Under a robot's elbow hangs a square aluminium tube that houses an air valve. Close its lower end. Heights are measured upward from the tube's end, positions from its axis.

- Tube: 90 mm square outside, 2 mm wall, 6 mm outer corners.
- Two opposite walls each have a 4.5 mm hole at mid-width, 6 mm up, for M4 button-head screws 10 mm long.
- The valve body starts 18 mm up.
- The valve exhausts into the box each time a carton is released; the air comes back to the valve through a 6 mm tube and must get out freely.
- Water that gets in must be able to drain.
- The box swings with the arm and may be knocked.
- Yearly need: 300.

The screws come in from the side, so the lid needs a plug inside the tube with enough depth for their threads. The plug is 85.6 mm square, 0.2 mm clear of each wall, and 12 mm high, which leaves 6 mm under the valve. A 3 mm flange of the tube's own outline covers the cut end.

A 74 × 56 mm hollow takes out weight but isn't square. It leaves 14.8 mm of metal on the two screwed sides, for blind threads about 9 mm deep, and 5.8 mm on the others.

A 6.6 mm hole in the middle lets the exhaust out. Its 34 mm² is more than the bore of a 6 mm tube, and at the lowest point it also drains the box. Flange and plug are milled in one piece from 6061 plate and painted.

The model, in build123d:

```python
"""Valve box lid. The middle of the tube's end lies at (60, -26, -382), and Z points up."""

import math
from collections import namedtuple
from build123d import *

def polar(r, angle):
    return r * math.cos(math.radians(angle)), r * math.sin(math.radians(angle))


def grid(du, dv, about=(0, 0)):
    """Four points, du and dv to each side."""
    return [(about[0] + i * du, about[1] + j * dv) for i, j in ((1, 1), (-1, 1), (-1, -1), (1, -1))]


def oblong(width, height, r, about=(0, 0)):
    """The corner circles (u, v, radius) of a rounded rectangle."""
    return [(u, v, r) for u, v in grid(width / 2 - r, height / 2 - r, about)]


UP = Plane.XY
AHEAD = Plane.XZ
Thread = namedtuple("Thread", "pitch core clear sink head key")
METRIC = {3: Thread(0.5, 2.5, 3.4, 6.5, 5.5, 2.5), 4: Thread(0.7, 3.3, 4.5, 8, 7, 3), 5: Thread(0.8, 4.2, 5.5, 9.5, 8.5, 4), 6: Thread(1, 5, 6.6, 11, 10, 5),
          8: Thread(1.25, 6.8, 9, 15, 13, 6), 10: Thread(1.5, 8.5, 11, 18, 16, 8), 12: Thread(1.75, 10.2, 13.5, 20, 18, 10),
          14: Thread(2, 12, 15.5, 23, 21, 12), 16: Thread(2, 14, 18, 36, 24, 14)}
Washer = namedtuple("Washer", "name d thick")  # captive, ISO 10644
Bolts = namedtuple("Bolts", "m length places seat face kind washer", defaults=["ISO4762", Washer("", 0, 0)])
BUTTON = "ISO7380"


def seat(plane, at, station, angle=0.0, over=False):
    """A datum plane moved to a place and a station, turned about its normal, and perhaps turned over."""
    return Plane(plane.location * Pos(*at, station) * Rot(0, 0, angle) * Rot(180 * over, 0, 0))


VALVE_BOX_AT, VALVE_BOX_SIDE, VALVE_BOX_WALL, VALVE_BOX_R, VALVE_BOX_TOP, VALVE_BOX_END = (60, -26), 90, 2, 6, -142, -382
VALVE_BOX = seat(UP, VALVE_BOX_AT, 0)
BOX_SIDES = [Plane(VALVE_BOX.location * Rot(0, 0, a) * AHEAD.location) for a in (0, 90, 180)]  # facing -Y, +X and +Y; the lid's screws are in the first and the last
HANGER_SCREWS = Bolts(4, 10, [(-24, VALVE_BOX_TOP - 8), (24, VALVE_BOX_TOP - 8)], VALVE_BOX_SIDE / 2, VALVE_BOX_SIDE / 2 - VALVE_BOX_WALL - 0.2, BUTTON)
LID_SCREWS = HANGER_SCREWS._replace(places=[(0, VALVE_BOX_END + 6)])


def band(circles, grow=0.0):
    """The face inside a band laid anticlockwise round circles (u, v, radius); a negative radius is a hollow bend."""
    rings = [(Vector(u, v), r + grow) for u, v, r in circles]
    if len(rings) == 1:
        return Face(Wire.make_circle(rings[0][1], Plane(rings[0][0])))
    ways = [math.degrees(math.atan2((b - a).Y, (b - a).X) - math.acos((r - s) / (b - a).length)) for (a, r), (b, s) in zip(rings, rings[1:] + rings[:1])]
    edges = []
    for k, ((a, r), (b, s)) in enumerate(zip(rings, rings[1:] + rings[:1])):
        sweep_angle = (ways[k] - ways[k - 1]) % 360 - 360 * (r < 0)
        if r:
            edges.append(Edge.make_three_point_arc(*(a + Vector(polar(r, ways[k - 1] + sweep_angle * t)) for t in (0, 0.5, 1))))
        edges.append(Edge.make_line(a + Vector(polar(r, ways[k])), b + Vector(polar(s, ways[k]))))
    return Face(Wire(edges))


def figure(points):
    """The face inside corners (u, v), or (u, v, radius) where one is rounded."""
    spots, corners = [Vector(p[0], p[1]) for p in points], []
    for k, here in enumerate(spots):
        if len(points[k]) == 2:
            corners.append([here])
            continue
        r, back, on = points[k][2], (spots[k - 1] - here).normalized(), (spots[(k + 1) % len(spots)] - here).normalized()
        half = math.acos(back.dot(on)) / 2
        corners.append([here + back * (r / math.tan(half)), here + (back + on).normalized() * (r / math.sin(half) - r), here + on * (r / math.tan(half))])
    edges = []
    for corner, following in zip(corners, corners[1:] + corners[:1]):
        edges += [Edge.make_three_point_arc(*corner)] if len(corner) == 3 else []
        edges.append(Edge.make_line(corner[-1], following[0]))
    return Face(Wire(edges))


def spun(profile, plane=UP, at=(0, 0)):
    """The solid of a profile (radius, station) about the plane's normal."""
    return plane.location * Pos(*at) * Solid.revolve(Plane.XZ * figure(profile), 360, Axis.Z)


def turn(profile, plane=UP, places=((0, 0),), mode=Mode.ADD):
    """Revolves a profile at each place."""
    add([spun(profile, plane, at) for at in places], mode=mode)


def disc(r, start, end, plane=UP, places=((0, 0),), mode=Mode.ADD):
    turn([(0, start), (r, start), (r, end), (0, end)], plane, places, mode)


def drill(d, start, end, plane=UP, places=((0, 0),)):
    disc(d / 2, start, end, plane, places, Mode.SUBTRACT)


def pad(face, start, end, plane=UP, taper=0.0, mode=Mode.ADD):
    """Extrudes a face from one station to another."""
    face = face if face.normal_at().Z * (end - start) > 0 else -face
    extrude(plane.offset(start) * face, abs(end - start), taper=taper, mode=mode)


def pocket(face, start, end, plane=UP, taper=0.0):
    pad(face, start, end, plane, taper, Mode.SUBTRACT)


def blind(d, core, beyond, start, depth, plane, places):
    """Blind holes, with the drill that went first and its point beyond them."""
    way = math.copysign(1, depth)
    end = start + depth + way * beyond
    turn([(0, start), (d / 2, start), (d / 2, start + depth), (core / 2, start + depth), (core / 2, end), (0, end + way * core / 2 * math.tan(math.radians(20)))], plane, places, Mode.SUBTRACT)


def tap(m, start, depth, plane=UP, places=((0, 0),)):
    blind(m, METRIC[m].core, 2 * METRIC[m].pitch, start, depth, plane, places)


def thread_depth(bolts):
    """The depth of a set's threads, with its sign: two pitches past the screws' tips."""
    return math.copysign(bolts.length - bolts.washer.thick - abs(bolts.face - bolts.seat) + 2 * METRIC[bolts.m].pitch, (bolts.face - bolts.seat) or -1)


def tapped(bolts, plane=UP, through=None):
    """The threads for a set of screws: blind, or through to a station."""
    if through is None:
        tap(bolts.m, bolts.face, thread_depth(bolts), plane, bolts.places)
    else:
        drill(bolts.m, bolts.face, through, plane, bolts.places)


HANGER = oblong(VALVE_BOX_SIDE, VALVE_BOX_SIDE, VALVE_BOX_R)
PLUG_INSET = VALVE_BOX_WALL + 0.2
LID_THICK, LID_PLUG, LID_HOLLOW, LID_VENT = 3, 12, oblong(74, 56, 8), 6.6

with BuildPart() as lid:
    pad(band(HANGER), VALVE_BOX_END - LID_THICK, VALVE_BOX_END, VALVE_BOX)
    pad(band(HANGER, -PLUG_INSET), VALVE_BOX_END, VALVE_BOX_END + LID_PLUG, VALVE_BOX)
    pocket(band(LID_HOLLOW), VALVE_BOX_END, VALVE_BOX_END + LID_PLUG, VALVE_BOX)
    drill(LID_VENT, VALVE_BOX_END - LID_THICK, VALVE_BOX_END, VALVE_BOX)  # lets the valve's exhaust out
    for side in BOX_SIDES[::2]:
        tapped(LID_SCREWS, side)

result = lid.part
```
